To keep a vertical lead screw from being turned by accident, something worked by finger and thumb must press on its 6 mm steel journal without marking it. The journal runs through a block whose face is 11 mm from the journal's axis; an M6 thread leads in from that face and ends 1 mm short of the journal. A hand wheel of 70 mm diameter sits above on the same axis, its rim 18 mm higher than the thread, and the operator must reach the part beside it. A passing hand may knock its outer end with 50 N; one a year.

Pressing on steel without marking it calls for a softer metal, and brass C360 also turns and threads cleanly. The piece is turned from one bar, so no knob can work loose.

A plain 4.5 mm point, 1 mm long, crosses the gap to the journal, so the thread's crests never reach it. Behind the M6 thread and its relief, an 8 mm stem carries the 16 mm knob. From tip to knob is 40 mm, which puts the knob 8 mm outside the wheel's rim, where fingers can reach it.

The long stem makes a knock the worst load. The 4.5 mm relief just outside the block is the weakest section: 50 N × 39 mm / 8.95 mm³ = 218 MPa, below the roughly 300 MPa yield of this brass. The tip and thread are cut first, while the bar behind them is still thick.

The part in OpenSCAD (millimetres):

```openscad
// Lock screw.
//
// z runs outward along the screw from the knob's inner face; the tip meets the journal at z = -40, and the block's face is then at z = -32.

$fn = 96;

LEAD_IN = 0.5;
KNOB_D = 16;
KNOB_H = 8;
LOCK_L = 40;
LOCK_NECK = 4.5;
LOCK_TIP = 1;
LOCK_D = 6;
LOCK_STEM = 8;
LOCK_THREAD = 11;
LOCK_START = LOCK_TIP + (LOCK_D - LOCK_NECK) / 2;

neck = LOCK_NECK / 2;
crest = LOCK_D / 2;
shoulder = LOCK_THREAD - LOCK_L;

// The (radius, z) outline of the turned piece.
module half_section() {
    polygon([
        [0, -LOCK_L],
        [neck, -LOCK_L],
        [neck, LOCK_TIP - LOCK_L],
        [crest, LOCK_START - LOCK_L],
        [crest, shoulder - 2],
        [neck, shoulder - 2],
        [neck, shoulder],
        [LOCK_STEM / 2 - LEAD_IN, shoulder],
        [LOCK_STEM / 2, shoulder + LEAD_IN],
        [LOCK_STEM / 2, 0],
        [KNOB_D / 2 - LEAD_IN, 0],
        [KNOB_D / 2, LEAD_IN],
        [KNOB_D / 2, KNOB_H - LEAD_IN],
        [KNOB_D / 2 - LEAD_IN, KNOB_H],
        [0, KNOB_H]
    ]);
}

// M6 with a relief and a dog point; the knob is knurled
module screw() {
    rotate_extrude() half_section();
}

screw();
```
